This housing guides an 80 mm square vertical ram on air pads. Origin: ram axis, beam underside; x right, y back, z up.

Ten 39 mm pads need 16 mm round the ram: six in a lower ring (two each front and back, at x ±20.5), four in an upper. Each has an M10 × 1 screw, with a 4 mm keeper screw 16 mm below it (lower ring) or above it (upper ring), and takes 330 N on a 5 to 10 µm film.

- Carriage seat y = 68: M8 at x ±24, z 10 and 170; 6 mm dowels at z 40 and 140.
- Mast, same face: M6 at x ±18, z 220 and 274.
- Drive, x = 68: M6 at y 35, z 222 and 270.
- Read head, left: 40 × 16 boss at y 28, z 90; M4 at z 54 and 126.
- Ten air tubes, right: z 114 to 186.
- Two air manifolds, right: M4 at y −20, z 101 and 199, and at y 45, z 99 and 197.
- Circuit board, right: M3 at y −13 and 37, z −18 and 62.
- Bottom cover: z = −87.5; M4 at x ±62, y −24 and 40.

The probe flange rises to −86; the ram's cap descends to 296, onto a 10 mm buffer with an M6 stud at (−62, 20). A cover of 102 mm inside radius, centred (14, 7), wraps the left front. 200 yearly.

A constant section with holes in four sides is an extrusion: 6063-T6, 136 mm square outside, drilled and anodised. The 112 mm inside leaves the pads their 16 mm.

The wall is 12 mm. A pad's 330 N at mid-wall bends a 60 mm wide strip by about 4 µm if its ends are held rigid. The tube's corners turn with it and roughly double that, to about 9 µm, as much as the film; thinner would be worse. It also gives the M10 × 1 screws twelve turns.

The tube runs from −87.5 to 286, so its top carries the buffer. The pad rings sit at −58 and 255, about as far apart as fits: the lower pads end at −77.5, 8.5 above the risen flange. A wide spacing keeps the ram square.

The front corners have a 34 mm radius, because a square one would pierce the round cover. Holes of 15 mm in the front wall let a key reach the M8 screws. A long slot on the right passes the air tubes, and a window on the left takes the read head.

The part in build123d (millimetres):

```python
"""Ram guide."""

import math
from collections import namedtuple
from build123d import *

UP, DOWN, RIGHT, LEFT, BACK, FRONT = (0, 0, 1), (0, 0, -1), (1, 0, 0), (-1, 0, 0), (0, 1, 0), (0, -1, 0)
BOTH = (-1, 1)
CUT = Mode.SUBTRACT
PAD_GAP = 16
LIFT, LONG_PAD_L = 10, 106  # a long pad is so much thicker, and its frame so much further off
PadSize = namedtuple("PadSize", "length width land groove lift", defaults=[0])  # land: the face outside the loop
PAD_SIZES = {  # what it carries at 0.5 MPa on a film of 5 microns; the most that the drives' peak thrust asks of it
    "Y pad": PadSize(LONG_PAD_L, 100, 12, 0.12, LIFT),  # 3400 N; 2700 N
    "Flank pad": PadSize(LONG_PAD_L, 62, 10, 0.12, LIFT),  # 2200 N; 2100 N
    "Leg pad": PadSize(LONG_PAD_L, 50, 10, 0.1, LIFT),  # 1600 N; 760 N
    "X pad": PadSize(56, 56, 7, 0.1),  # 790 N; 700 N
    "Large X pad": PadSize(70, 70, 8, 0.1),  # 1250 N; 1030 N
    "Z pad": PadSize(39, 39, 6.5, 0.1),  # 380 N; 330 N
}
KEEPER_X = -16
KEEPER = (4, 15)
LAND = 18
GUIDE_WALL = 12
READER_WINDOW = (40, 20)
READER_PLATE_SCREW = 36
Z_PINION = (96, 250)
Z_PLATE_SCREWS = [(-61, -28), (-61, 20)]
RAM_HALF = 40
GUIDE_IN = RAM_HALF + PAD_GAP
GUIDE_OUT = GUIDE_IN + GUIDE_WALL
GUIDE_Z, GUIDE_FRONT_R, Z_PAD_ZS, Z_PAD_SPREAD = (-87.5, 286), 34, (-58, 255), 20.5
GUIDE_BOLTS, GUIDE_DOWEL_ZS, Z_READER = [(x, z) for x in (-24, 24) for z in (10, 170)], (40, 140), (28, 90)
MAST_SCREWS = [(x, z) for x in (-18, 18) for z in (220, 274)]
BOARD_HOLES = [(x, y) for x in (-40, 40) for y in (-25, 25)]
MANIFOLD_SCREW = 49
PITCH = {2: 0.4, 3: 0.5, 4: 0.7, 5: 0.8, 6: 1, 8: 1.25, 10: 1.5, 12: 1.75, 16: 2, 24: 3}
CLEARANCE = {3: 3.4, 4: 4.5, 5: 5.5, 6: 6.6, 8: 9, 10: 11}
DRILL_POINT = 31  # the slope of the floor that a 118 degree drill leaves
Bore = namedtuple("Bore", "at out d depth kind pitch through")  # from the point at, against the direction out


def drilled(d, points, out, depth, through=True, kind="drill"):
    return [Bore(Vector(p), Vector(out).normalized(), d, depth, kind, 0, through) for p in points]


def clear(size, points, out, depth):
    return drilled(CLEARANCE[size], points, out, depth)


def reamed(d, points, out, depth, through=False):
    return drilled(d, points, out, depth, through, "ream")


def tapped(size, points, out, depth, through=False, pitch=None):
    return [Bore(Vector(p), Vector(out).normalized(), size, depth, "tap", pitch or PITCH[size], through) for p in points]


def drill_size(hole):
    return {"tap": math.ceil(round((hole.d - hole.pitch) * 10, 3)) / 10, "ream": round(hole.d - 0.2, 1)}.get(hole.kind, hole.d)


def core_depth(hole):
    """How far the drill goes on under a blind thread or a reamed seat."""
    return 0 if hole.through else {"tap": 3 * hole.pitch, "ream": 1}.get(hole.kind, 0)


def cut_holes(*groups):
    """Cuts lists of holes in the piece in hand."""
    tools = []
    for h in (h for group in groups for h in group):
        lead = 0 if h.kind == "spot" else 0.6
        tools.append(Solid.make_cylinder(h.d / 2, h.depth + lead * (1 + h.through), Plane(h.at + h.out * lead, z_dir=-h.out)))
        if h.kind == "pointed":
            tools.append(Solid.make_cone(h.d / 2, 0, h.d / 2 * slope(DRILL_POINT), Plane(h.at - h.out * h.depth, z_dir=-h.out)))
        if core_depth(h):
            tools.append(Solid.make_cylinder(drill_size(h) / 2, core_depth(h), Plane(h.at - h.out * h.depth, z_dir=-h.out)))
    add(tools, mode=CUT)


def shifted(corners, by, closed=True):
    """Corners (x, y, radius) moved to the left of their direction; the radii follow."""
    points, out = [Vector(*c[:2]) for c in corners], []
    for k, (p, c) in enumerate(zip(points, corners)):
        a = (p - points[k - 1]).normalized() if closed or k else (points[1] - p).normalized()
        b = (points[(k + 1) % len(points)] - p).normalized() if closed or k < len(points) - 1 else a
        q = p + Vector(-a.Y - b.Y, a.X + b.X) * (by / (1 + a.dot(b)))
        out.append((q.X, q.Y, c[2] - by * math.copysign(1, a.cross(b).Z)) if len(c) > 2 else (q.X, q.Y))
    return out


def outline(corners, inset=0):
    """A polygon of corners (x, y) or (x, y, radius), drawn in by inset."""
    if inset:
        area = sum(a[0] * b[1] - a[1] * b[0] for a, b in zip(corners, [*corners[1:], corners[0]]))
        corners = shifted(corners, inset * math.copysign(1, area))
    points, turns = [Vector(*c[:2]) for c in corners], []
    for k, (p, c) in enumerate(zip(points, corners)):
        a, b = (points[k - 1] - p).normalized(), (points[(k + 1) % len(points)] - p).normalized()
        half, r = math.acos(a.dot(b)) / 2, c[2] if len(c) > 2 else 0
        reach = r / math.tan(half)
        turns.append((p + a * reach, p + (a + b).normalized() * (r / math.sin(half) - r), p + b * reach) if r > 0 else (p,))
    edges = []
    for turn, following in zip(turns, [*turns[1:], turns[0]]):
        edges += [Edge.make_three_point_arc(*turn)] if len(turn) == 3 else []
        edges += [Edge.make_line(turn[-1], following[0])] if (turn[-1] - following[0]).length > 1e-6 else []
    return Face(Wire(edges))


def across(axis, at):
    """The sketch plane square to an axis: (y, z) across x, (x, z) across y, (x, y) across z."""
    return {"x": Plane.YZ.offset(at), "y": Plane.XZ.offset(-at), "z": Plane.XY.offset(at)}[axis]


def prism(axis, corners, start, end, mode=Mode.ADD, inset=0):
    extrude(across(axis, start) * outline(corners, inset), end - start, dir={"x": RIGHT, "y": BACK, "z": UP}[axis], mode=mode)


def slot(at, length, width, angle, z0, z1, plane=Plane.XY):
    with BuildSketch(plane.offset(z0)) as shape:
        with Locations(at):
            SlotCenterToCenter(length, width, rotation=angle)
    extrude(shape.sketch, z1 - z0, dir=plane.z_dir, mode=CUT)


def slope(degrees):
    return math.tan(math.radians(degrees))


Pad = namedtuple("Pad", "piece at out port wall spring", defaults=[LAND, None])  # a point on the way, its normal, the air port's direction, the frame's wall under the nut


def z_pad(side, z, port, x=0):
    return Pad("Z pad", (side[0] * RAM_HALF + x, side[1] * RAM_HALF, z), side, port, GUIDE_WALL, "Z pad spring" if side in (FRONT, RIGHT) else None)


Z_PADS = [z_pad(side, Z_PAD_ZS[0], UP, s * Z_PAD_SPREAD) for side in (FRONT, BACK) for s in BOTH] + [z_pad(side, Z_PAD_ZS[0], UP) for side in (LEFT, RIGHT)]
Z_PADS += [z_pad(side, Z_PAD_ZS[1], DOWN) for side in (FRONT, BACK, LEFT, RIGHT)]


def behind(pad, depth, x=0):
    """The point so deep in the frame behind a pad, and x toward its port."""
    return [Vector(pad.at) + Vector(pad.out) * (PAD_GAP + PAD_SIZES[pad.piece].lift + depth) + Vector(pad.port) * x]


def pad_threads(pads):
    return [h for pad in pads for h in tapped(10, behind(pad, pad.wall), pad.out, pad.wall, True, 1)]


def keeper_holes(pads):
    return [h for pad in pads for h in drilled(KEEPER[0] + 1, behind(pad, GUIDE_WALL, KEEPER_X), pad.out, GUIDE_WALL)]


GUIDE_PAD_THREADS = pad_threads(Z_PADS)
GUIDE_BOLT_HOLES = clear(8, [(x, GUIDE_OUT, z) for x, z in GUIDE_BOLTS], BACK, GUIDE_WALL)
GUIDE_BOARD, GUIDE_MANIFOLDS = (12, 22), ((-20, 150), (45, 148))  # (y, z) on the right side
CHIN_SCREWS = [(s * (GUIDE_OUT - GUIDE_WALL / 2), y) for s in BOTH for y in (-24, 40)]
Z_BUFFER = (-GUIDE_OUT + GUIDE_WALL / 2, 20)
GUIDE_HOLES = GUIDE_PAD_THREADS + keeper_holes(Z_PADS) + GUIDE_BOLT_HOLES + reamed(6, [(0, GUIDE_OUT, z) for z in GUIDE_DOWEL_ZS], BACK, GUIDE_WALL, True)
GUIDE_HOLES += drilled(15, [(x, -GUIDE_OUT, z) for x, z in GUIDE_BOLTS], FRONT, GUIDE_WALL)  # for the key
GUIDE_HOLES += tapped(6, [(x, GUIDE_OUT, z) for x, z in MAST_SCREWS], BACK, GUIDE_WALL, True)
GUIDE_HOLES += tapped(6, [(GUIDE_OUT, Z_PINION[0] + y, Z_PINION[1] + z) for y, z in Z_PLATE_SCREWS], RIGHT, GUIDE_WALL, True)
GUIDE_HOLES += tapped(4, [(-GUIDE_OUT, Z_READER[0], Z_READER[1] + e * READER_PLATE_SCREW) for e in BOTH], LEFT, GUIDE_WALL, True)
GUIDE_HOLES += tapped(3, [(GUIDE_OUT, GUIDE_BOARD[0] + y, GUIDE_BOARD[1] + x) for x, y in BOARD_HOLES], RIGHT, GUIDE_WALL, True)
GUIDE_HOLES += tapped(4, [(GUIDE_OUT, y, z + e * MANIFOLD_SCREW) for y, z in GUIDE_MANIFOLDS for e in BOTH], RIGHT, GUIDE_WALL, True)
GUIDE_SLOT, GUIDE_SLOT_SIZE = (12, 148), (80, 14)  # for the air lines
GUIDE_END_HOLES = tapped(4, [(*p, GUIDE_Z[0]) for p in CHIN_SCREWS], DOWN, 10) + tapped(6, [(*Z_BUFFER, GUIDE_Z[1])], UP, 12)


def guide_outline(half, front, back):
    return [(-half, -half, front), (half, -half, front), (half, half, back), (-half, half, back)]


GUIDE_OUTSIDE, GUIDE_ROOM = guide_outline(GUIDE_OUT, GUIDE_FRONT_R, 4), guide_outline(GUIDE_IN, GUIDE_FRONT_R - GUIDE_WALL, 8)

with BuildPart() as part:
    prism("z", GUIDE_OUTSIDE, *GUIDE_Z)
    prism("z", GUIDE_ROOM, *GUIDE_Z, CUT)
    slot(GUIDE_SLOT, *GUIDE_SLOT_SIZE, 90, GUIDE_IN - 1, GUIDE_OUT, Plane.YZ)
    slot(Z_READER, *READER_WINDOW, 90, -GUIDE_OUT, 1 - GUIDE_IN, Plane.YZ)
    cut_holes(GUIDE_HOLES, GUIDE_END_HOLES)

result = part.part
```
